- Job: carry two motor drivers inside a ground robot, and hold the left side of its plastic shell to the frame.
- Datum: ground under the middle of the drive axle; x to the rear, y to the right, z up (mm).
- Frame rail: outer face at y -195, z 111 to 141, ending at x 410.
- Shell: inner face at y -356 (x 339, z 181) and y -347 (x 473, z 212), with an M6 screw square to it at each point. It leans and toes in by 3 degrees.
- Drivers: 120 x 58 x 34, 0.35 kg each, level at z 250, centred at x 398, y -238 and -304; M4 screws 66 ahead of and behind each centre.
- A caster wheel, 150 across and 76 wide, trails 70 from a swivel at x 570, y -258, and turns all the way round. It sweeps a 150 radius at axle height, z 75. Only its top, 70 from the swivel, reaches z 150, or about 182 when its beam rocks by 5.5 degrees about y 0, z 186.
- Load: about 130 N on rough turf, shell included.
- Damp, under cover. 150 a year.

One piece can bridge the gap from rail to shell, so I cut it from 3 mm S235 and bend it twice. The steel welds straight to the rail.

The deck is 192 mm long and about 140 wide, with its top at z 250, and takes both drivers side by side. The inner leg drops to z 118 and overlaps the rail by 23 mm. It has that full depth only from x 300 to 405, where there is rail to weld to. Behind that its lower edge climbs to z 214, and clears the round of the caster wheel by about 20 mm with the beam fully rocked.

The outer lip is bent by 87 degrees to lie flat on the leaning shell. It is 85 mm deep at the front and 42 at the rear, because the front screw sits 31 mm lower. Holes for self-clinching nuts, four M4 and two M6, let every screw go in from the open side.

CAD program (CadQuery, mm):

```python
"""Left shelf."""

import math
import cadquery as cq

CLINCH = {3: (4.2, 6.3, 1.5), 4: (5.4, 7.9, 2), 6: (8.7, 11, 4)}  # self-clinching nuts for sheet: hole, body, height
SHELL_WALL = 3
PEAK = (172, 354, 435)
HIP = (528, 336, 409)
SKIRT_LOW = (172, 370, 140)
SIDE_SCREWS = [(339, 181), (473, 212)]  # x, z
TUBE = 30
RAIL_Y = 180
RAIL_Z = 126
RAIL_OUT = RAIL_Y + TUBE / 2
SHELF_T, SHELF_X, SHELF_FOOT_X, SHELF_Z = 3, (300, 492), 405, 250
DRIVER_SIZE = (120, 58, 34)
DRIVER_X = 398
DRIVER_Y = (-238, -304)
EAR = 6  # from a unit's case to its fixing screws


def facet(a, b, c):
    """The plane through three corners, clockwise as seen from inside."""
    a, b, c = cq.Vector(a), cq.Vector(b), cq.Vector(c)
    return cq.Plane(a, normal=(b - a).cross(c - a))


def meet(plane, x, z):
    """The point of a plane that has the two coordinates given."""
    normal = plane.zDir
    y = (plane.origin - cq.Vector(x, 0, z)).dot(normal) / normal.y
    return cq.Vector(x, y, z)


def sheet(plane, points, thickness):
    """Flat sheet on a plane; a third number rounds that corner."""
    body = cq.Workplane(plane).polyline([p[:2] for p in points]).close().extrude(thickness)
    for x, y, *radius in points:
        if radius:
            corner = plane.toWorldCoords((x, y, thickness / 2)).toTuple()
            body = body.edges(cq.selectors.NearestToPointSelector(corner)).fillet(radius[0])
    return body


def flange(plane, a, b, thickness, angle):
    """Bends sheet that lies on a plane down along its edge a-b, which has the sheet on its right. Gives the bend and the flange's plane."""
    a, b, up, radius = plane.toWorldCoords(a), plane.toWorldCoords(b), plane.zDir, thickness
    along = (b - a).normalized()
    bend = (
        cq.Workplane(cq.Plane(a, along, along.cross(up)))
        .rect((b - a).Length, thickness, centered=False)
        .revolve(angle, (0, -radius), (-1, -radius))
    )
    turn = math.radians(angle)
    normal = up * math.cos(turn) + up.cross(along) * math.sin(turn)
    return bend, cq.Plane(a - up * radius + normal * radius, along, normal)


def setback(thickness, angle):
    """From the outer corner of a bend to where its radius begins."""
    return 2 * thickness * math.tan(math.radians(angle) / 2)


REAR_SIDE = facet(PEAK, HIP, SKIRT_LOW)
DRIVER_SCREWS = [(DRIVER_X + k * (DRIVER_SIZE[0] / 2 + EAR), y) for y in DRIVER_Y for k in (-1, 1)]

t = SHELF_T
top = cq.Plane((0, 0, SHELF_Z - t))
outward = REAR_SIDE.zDir
skirt = cq.Plane(REAR_SIDE.origin - outward * SHELL_WALL, normal=outward)
angle = math.degrees(math.acos(outward.z))
inward = cq.Vector(outward.x, outward.y, 0).normalized() * setback(t, angle)
front, rear = (meet(skirt, x, SHELF_Z) - inward for x in SHELF_X)
inner = RAIL_OUT + 2 * t

shelf = sheet(top, [(SHELF_X[0], inner), (SHELF_X[1], inner), (rear.x, rear.y), (front.x, front.y)], t)

bend, leg = flange(top, (SHELF_X[1], inner), (SHELF_X[0], inner), t, 90)
width, foot, drop = SHELF_X[1] - SHELF_X[0], SHELF_X[1] - SHELF_FOOT_X, SHELF_Z - 2 * t - RAIL_Z + 8
shelf = shelf.union(bend).union(
    sheet(leg, [(0, 0), (width, 0), (width, drop, 4), (foot, drop, 4), (0, 30, 6)], t)
)

bend, lip = flange(top, (front.x, front.y), (rear.x, rear.y), t, angle)
width = (rear - front).Length
shelf = shelf.union(bend).union(
    sheet(lip, [(0, 0), (width, 0), (width, 42, 4), (0, 85, 4)], t)
)

# screws through the shell's side
for x, z in SIDE_SCREWS:
    behind_shell = meet(REAR_SIDE, x, z) - outward * SHELL_WALL
    shelf = shelf.cut(
        cq.Workplane(cq.Plane(behind_shell, normal=outward))
        .circle(CLINCH[6][0] / 2)
        .extrude(t + 0.5, both=True)
    )

shelf = shelf.mirror("XZ")

# driver screws
shelf = shelf.cut(
    cq.Workplane("XY", origin=(0, 0, SHELF_Z + 0.5))
    .pushPoints(DRIVER_SCREWS)
    .circle(CLINCH[4][0] / 2)
    .extrude(-(t + 1))
)

result = shelf
```
